We need the lever of a pair of nail nippers that passes through the other one. It has the right handle and the left jaw. Take the hinge axis as origin, jaws shut toward −Y, z = 0 at mid-thickness, all in mm.

The surrounding lever is 8 thick, with a slot 3 high on z = 0. It is spread hot to pass your jaw and pressed flat onto the web, with both levers still soft; the pair is then reamed, riveted and hardened as one. Its cheek ends run from (0.8, −11.1) to (−4.8, −7.9) in front and from (−0.6, 11.4) to (5.4, 7.9) behind. Yours opens 21° clockwise; the slot's end then offers a stop at (−2.7, 7.8). The edges meet on x = 0, z = 4, from y = −15.8 to −31. The hinge pin is 2.96 in diameter.

A 0.5 leaf spring is held by an M2.5 x 3 screw at (16.1, 60.9), on the handle's inner face, 19° from Y.

The hand gives up to 250 N, 70 behind the hinge, with 750 N at mid-edge. Washed, then steamed at 134 °C. Yearly need: 50,000.

Everything the hand gives has to pass through a web thin enough for a 3 mm slot. I make it 2.96 mm, which leaves 0.04 mm of play, and keep the root of the jaw and the block at the handle 8 mm thick. The lever is then captive in the slot even without its pin.

The shoulders stand 1 mm clear of the cheek ends, so they cannot stop the jaws before the edges meet. The gap also leaves room for 1 mm root radii, where the web is most stressed. I estimate up to about 1,300 MPa there at 250 N, still to be tested. That calls for 420 stainless at 52 HRC, which yields at about 1,400.

The web has a horn at (−5.3, 6.3). Turned 21° clockwise, it arrives at the stop.

The blank is drop forged. The web is milled from both sides, with the shoulders open sideways for the cutter. The pivot hole is a plain 3 mm bore.

CAD program (CadQuery, mm):

```python
"""Inner lever."""

from math import cos, radians, sin, tan
import cadquery as cq

THICK = 8
BOX_WIDTH, BOX_TAPER = 10.2, 2  # at the pivot; degrees a side
TIP_Y, POINT_W, POINT_H = -31, 0.5, 0.3  # the point ends in a small flat
NOSE, NOSE_R = (1.5, -29), 10  # the flank is full behind the point, to bear a bite there
KNEE_Y, FLANK_R, KNEE_R = -15, 30, 6  # from here the jaw tapers, at its side and below
HEEL_Y = -15.8
THROAT = (0.8, -11.1)  # relief behind the edge
CROTCH = (-0.6, 11.4)  # where the cheeks meet the handle
SLANT, CHEEK_R = 30, 0.6  # angle of the cheek ends and of the shoulders, and the radius of the shoulders' free corners
CORNER_R = 1.6  # inside corners of the outline
BREAK = 0.3  # chamfer on the long edges of the box
WEDGE = 35  # angle of the cutting edge
HOLLOW = [(-8, -36), (2.6, -36), (3.2, -14), (-1.5, -10), (-8, -10)]  # outline at the underside
HOLLOW_DRAFT, HOLLOW_R = 18, 1.5
SLOT, PLAY = 3, 0.04  # the play comes off the web and off the pin
WEB = SLOT - PLAY
WEB_R = 1  # root of the shoulders, and their gap to the ends of the cheeks when closed
WEB_WIDEST = 1  # from here the web narrows toward its jaw
GUSSET, GUSSET_R = [(-1.8, -10.2), (0, -12.4)], 4  # the web passes its front shoulder, clear of the cheek
WEB_NECK = 1.3  # it reaches so far past the middle on its way to the handle
HORN_Y = 6.3
HORN_SLOPE = 13
PIVOT_D = 3
ROOT = (-0.3, 15)
SPLAY, STRAIGHT, BOW_R, BOW, TAIL = 19, 51.5, 48, 29, 14
NECK_AT, END_AT = 3, 87  # along the inner face
STEP_AT, GRIP_AT = 25.6, 26  # the step up to the grip
END_R = 0.7
SECTION = [(-0.2, 0), (-0.11, 0.28), (0, 0.42), (0.25, 0.5), (0.8, 0.35), (1, 0)]
BLEND = [(7, 12), (5.4, 8.9), (4.7, 7.5), (4.5, 7.2)]
NECK = [BLEND[-1], (4.7, 7.7), (5, 8.2)]
GRIP = [(5.4, 8.5), (5.6, 8.9), (5.7, 9.3), (5.6, 9.7), (5.3, 10.2), (4.8, 10.5), (4.2, 10.1), (3.2, 8.1), (1.8, 2.8)]
SCREW_AT = 48.5  # along the handle
SCREW_D = 2.5
SCREW_PITCH = 0.45
TAP_DEPTH, CORE_DEPTH = 3.2, 3.9  # blind M2.5 hole in each handle


def side(y, hand=1):
    """The point on the right (1) or left (-1) side of the box at y."""
    return cq.Vector(hand * (BOX_WIDTH / 2 + y * tan(radians(BOX_TAPER))), y)


def rounded(corners, plane="XY"):
    """The open polyline through the corners, each given with its radius."""
    points = [cq.Vector(at) for at, _ in corners]
    path = cq.Workplane(plane).moveTo(points[0].x, points[0].y)
    for before, at, after, (_, r) in zip(points, points[1:], points[2:], corners[1:]):
        if r:
            back, ahead = (before - at).normalized(), (after - at).normalized()
            half = back.getAngle(ahead) / 2
            start, end = at + back * (r / tan(half)), at + ahead * (r / tan(half))
            middle = at + (back + ahead).normalized() * (r / sin(half) - r)
            path = path.lineTo(start.x, start.y).threePointArc(middle, end)
        else:
            path = path.lineTo(at.x, at.y)
    return path.lineTo(points[-1].x, points[-1].y)


def inner_line(path):
    """Continue the path from the root along the inner face of the handle."""
    chord, heading = 2 * BOW_R * sin(radians(BOW / 2)), radians(90 + SPLAY - BOW / 2)
    return (
        path.polarLine(STRAIGHT, 90 + SPLAY)
        .tangentArcPoint((chord * cos(heading), chord * sin(heading)))
        .polarLine(TAIL, 90 + SPLAY - BOW)
    )


def station(along):
    """The plane across the handle, with x from its inner face outward."""
    line = inner_line(cq.Workplane("XY").moveTo(*ROOT)).wire().val()
    share = along / line.Length()
    heading = line.tangentAt(share)
    return cq.Plane(line.positionAt(share), cq.Vector(0, 0, 1).cross(heading), heading)


def spring_seat():
    """The plane of the handle's inner face at the screw, with y toward the joint."""
    across = station(SCREW_AT)
    return cq.Plane(across.origin, (0, 0, 1), across.xDir * -1)


def web_contour():
    """The machined outline, from the shoulder round the jaw and down the inside of the handle."""
    horn = side(HORN_Y)
    notch = (WEB_NECK, HORN_Y - (horn.x - WEB_NECK) * tan(radians(HORN_SLOPE)))
    neck = (WEB_NECK, ROOT[1] - (WEB_NECK - ROOT[0]) / tan(radians(SPLAY)))
    return inner_line(rounded([
        (side(ROOT[1], -1), 0),
        (side(WEB_WIDEST, -1), 0),
        *[(at, GUSSET_R) for at in GUSSET],
        ((0, TIP_Y), 0),
        ((POINT_W, TIP_Y), 0),
        (NOSE, NOSE_R),
        (side(KNEE_Y), FLANK_R),
        (horn, 0),
        (notch, CORNER_R),
        (neck, 0),
        (ROOT, 0),
    ]))


def taper():
    """The room below the jaw in side view, from the throat to the point."""
    return rounded([
        ((THROAT[1], -THICK / 2), 0),
        ((KNEE_Y, -THICK / 2), KNEE_R),
        ((TIP_Y, THICK / 2 - POINT_H), 0),
        ((TIP_Y, -THICK), 0),
    ], "YZ").close()


def lofted(start, end, rows):
    wires = []
    for i, (thick, width) in enumerate(rows):
        half = [(x * thick, y * width) for x, y in SECTION]
        section = cq.Workplane(station(start + (end - start) * i / (len(rows) - 1))).spline(
            half + [(x, -y) for x, y in half[-2::-1]], tangents=[(0, 1)] * 2, scale=False, makeWire=True
        )
        wires.append(section.val())
    return cq.Workplane(obj=cq.Solid.makeLoft(wires))


def handle():
    """Blend, neck, step and grip, as forged."""
    grip = lofted(GRIP_AT, END_AT, GRIP).faces(">Y").edges().fillet(END_R)
    return [lofted(0, NECK_AT, BLEND), lofted(NECK_AT, STEP_AT, NECK),
            lofted(STEP_AT, GRIP_AT, [NECK[-1], GRIP[0]]), grip]


def bevel_plane():
    return cq.Plane((0, 0, THICK / 2), (0, 1, 0), (-sin(radians(WEDGE)), 0, -cos(radians(WEDGE))))


def hollow():
    """The room under the jaw; its floor is the bevel of the cutting edge."""
    return (
        cq.Workplane("XY", origin=(0, 0, -THICK / 2))
        .polyline(HOLLOW)
        .close()
        .extrude(THICK + 0.5, taper=HOLLOW_DRAFT)
        .edges("not #Z")
        .edges(">X")
        .fillet(HOLLOW_R)
        .intersect(cq.Workplane(bevel_plane()).rect(100, 100).extrude(2 * THICK))
    )


def lever(outline):
    """What both levers share, with the jaw on the right and the box still solid."""
    blend, neck, step, grip = handle()
    plan = outline.lineTo(-40, 100).lineTo(-40, ROOT[1]).close().extrude(THICK, both=True)
    head = plan.intersect(cq.Workplane(station(0)).rect(60, THICK).extrude(-60))
    body = (
        blend.intersect(cq.Workplane("XY").box(60, 60, THICK))
        .union(neck)
        .union(step)
        .union(grip)
        .intersect(plan)
        .union(head)
        .cut(taper().extrude(BOX_WIDTH, both=True))  # taper under the jaw
        .cut(hollow())
    )
    for hand in (1, -1):  # chamfers
        body = body.cut(
            cq.Workplane(cq.Plane(side(0, hand), (0, 0, 1), side(1, hand) - side(0, hand)))
            .rarray(THICK, 1, 2, 1)
            .polygon(4, 2 * BREAK)
            .extrude(ROOT[1], both=True)
        )
    seat = spring_seat()
    return (
        body.cut(cq.Workplane(seat).circle(SCREW_D / 2).extrude(-TAP_DEPTH))
        .cut(cq.Workplane(seat).circle((SCREW_D - SCREW_PITCH) / 2).extrude(-CORE_DEPTH))
    )


def shoulders():
    """The walls of the recess for a cheek: round the root of the jaw, and round the root of the handle."""
    walls = []
    for way, start, end in ((1, THROAT, (0, HEEL_Y)), (-1, CROTCH, ROOT)):
        across = cq.Vector(way * cos(radians(SLANT)), way * sin(radians(SLANT)))
        normal = across.cross(cq.Vector(0, 0, 1))
        shoulder = cq.Vector(-start[0], start[1]) + normal * WEB_R
        inside = (cq.Vector(end) - cq.Vector(start)).normalized()
        corner = cq.Vector(start) + inside * ((shoulder - cq.Vector(start)).dot(normal) / inside.dot(normal))
        walls += [(corner + across * (2 * BOX_WIDTH), 0), (corner, CHEEK_R), (corner + inside * BOX_WIDTH, 0)]
    return walls


recess = (
    rounded(shoulders())
    .close()
    .extrude(THICK)
    .faces("<Z")
    .edges()
    .fillet(WEB_R)
    .translate((0, 0, WEB / 2))
)

result = (
    lever(web_contour())
    .cut(recess)
    .cut(recess.mirror("XY"))
    .cut(cq.Workplane("XY").circle(PIVOT_D / 2).extrude(THICK, both=True))
    .mirror("YZ")
)
```
